Each pole of our contactors opens at two places at once. This moving conductor joins two fixed contacts, 20 mm apart between centres, and carries up to 70 A continuously at 60 Hz. Two round silver-alloy tips, 7 mm across, will be brazed to it.

It rides in a window of a plastic carrier 11 mm thick. From the window's floor the opening is 9.3 mm wide for the first 7 mm of height, then 10.8 mm wide up to 16 mm. The part goes in endwise and must not slide out again. It has to lift 2.1 mm off the floor when the contacts close.

A spring, 6 mm outside with 0.7 mm wire, presses on its middle with about 10 N and must stay centred.

Steel arc cages surround the ends: 11.7 mm between their sides, with backs 15.8 mm from the carrier's middle. Air in the box may reach 50 °C. With six in a switch, we need 120,000 a year.

Heat from 70 A sets the section, and the carrier's window sets the outline. Copper carries the current in the least space. The bridge is blanked from 2.5 mm strip and silvered.

- **Ends 8 mm wide:** the smallest section is 8 x 2.5 = 20 mm², or 3.5 A/mm² at 70 A. They also give each 7 mm tip a full seat.
- **Length 28 mm:** the tips' outer edges lie 13.5 mm from the middle, and the ends stop at 14, which is 1.8 short of the cages.
- **Waist and ears:** the waist is 9 mm wide and runs in the narrow part of the window. The ears, 10.5 mm wide, pass only through the upper part. Once the bridge drops, they stand on both sides of the carrier with 0.3 mm of play. A lift of 2.1 mm doesn't free them, as the wide part starts at 7.
- **Pip:** 4 mm across and 0.6 high, half-sheared from the strip itself, it centres the spring, whose inside is 4.6.

The part in build123d (millimetres):

```python
"""Bridge."""

from build123d import *

PLAY = 0.3
COPPER = 2.5
BRIDGE = dict(waist=9, ears=10.5, end=8, length=28, t=COPPER, pip=4, pip_h=0.6)  # 20 mm2 at least, for the 70 A neutral
EAR_L = 2.2
CARRIER_T = 11
O = [(0, 0)]


def both_ends(xs, y):
    return [(x, s * y) for x in xs for s in (-1, 1)]


def pad(spots, size, start, end, draft=0, r=0, on=Plane.XY, mode=Mode.ADD):
    """Sketches a circle (one size) or a rectangle (two sizes) at each spot, and extrudes it from start to end."""
    with BuildSketch(on.offset(start), mode=Mode.PRIVATE) as outline, Locations(*spots):
        if not isinstance(size, tuple):
            Circle(size / 2)
        elif r:
            RectangleRounded(*size, r)
        else:
            Rectangle(*size)
    extrude(outline.sketch, end - start, taper=draft, mode=mode)


def cut(*sizes, **options):
    pad(*sizes, mode=Mode.SUBTRACT, **options)


def make_bridge(waist, ears, end, length, t, pip, pip_h):
    neck = CARRIER_T + 2 * PLAY
    with BuildPart() as bridge:
        pad(O, (waist, neck), 0, t)
        pad(both_ends([0], (neck + EAR_L) / 2), (ears, EAR_L), 0, t, r=PLAY)
        pad(both_ends([0], (length + neck) / 4), (end, (length - neck) / 2), 0, t, r=end / 4)
        pad(O, pip, t, t + pip_h)  # a half-sheared pip seats the spring
        cut(O, pip, 0, pip_h)
    return bridge.part


result = make_bridge(**BRIDGE)
```
